- One of two upright walls that hold a stacker's mast by its trunnions.
- y runs rearward from the chassis front, z up from the floor.
- Trunnion: 50 mm diameter, axis at y = 60, z = 310. The mast is lowered in from above.
- A 20 mm thick cap closes over it, held by two M10 screws 42 mm before and behind the axis.
- Below: keel plate, top at z = 60. Behind: bulkhead, front face at y = 258.
- Laden, each trunnion pushes rearward with 13.5 kN and lifts with 7 kN; empty, it rests on the wall.
- The chassis can't be milled after welding.
- Quantity: 300 a year.

Since nothing can be milled after welding, the saddle has to come straight from the cutting. I laser cut the wall from 20 mm S355, 258 x 250 mm, with a half-round saddle in its top edge. The saddle is 50.6 mm wide for a 50 mm trunnion, so the mast drops in without forcing, and its centre is raised 0.3 mm so that the trunnion's axis still rests at 310.

The thickness leaves 5 mm of steel on each side of the M10 threads, which are tapped 20 mm deep into the top edge. Each screw holds about 3.5 kN of lift.

The rearward push bends the wall in its own plane: 13.5 kN x 250 mm on a 20 x 258 section is 15 MPa. Bottom and rear edges are straight, for welding to keel and bulkhead.

CAD program (OpenSCAD, mm):

```openscad
// Bay wall, drawn flat: x runs rearward from the chassis front, y up from the floor, z through the thickness.

$fn = 96;

LEG_H = 60;
LEG_TOP = 105;
LEG_BOTTOM = LEG_TOP - LEG_H;
KEEL_T = 15;
KEEL_TOP = LEG_BOTTOM + KEEL_T;
BULKHEAD_Y = 258;
BAY_T = 20;
TRUNNION_Y = 60;
TRUNNION_Z = 310;
TRUNNION_D = 50;
SADDLE_PLAY = 0.6;
CAP_SCREWS_Y = [TRUNNION_Y - 42, TRUNNION_Y + 42];

eps = 0.01;

// A hole from the origin down along -z.
module drill(d, depth) {
    translate([0, 0, -depth])
        cylinder(d = d, h = depth + eps);
}

// A blind thread, with the core hole that the tap needs beyond it.
module tap(d, depth, pitch) {
    drill(d, depth);
    drill(d - pitch, depth + 2 * pitch);
}

difference() {
    linear_extrude(BAY_T)
        difference() {
            translate([0, KEEL_TOP])
                square([BULKHEAD_Y, TRUNNION_Z - KEEL_TOP]);
            translate([TRUNNION_Y, TRUNNION_Z + SADDLE_PLAY / 2])
                circle(d = TRUNNION_D + SADDLE_PLAY);
        }
    for (y = CAP_SCREWS_Y)
        translate([y, TRUNNION_Z, BAY_T / 2])
            rotate([-90, 0, 0])
                tap(10, 20, pitch = 1.5);
}
```
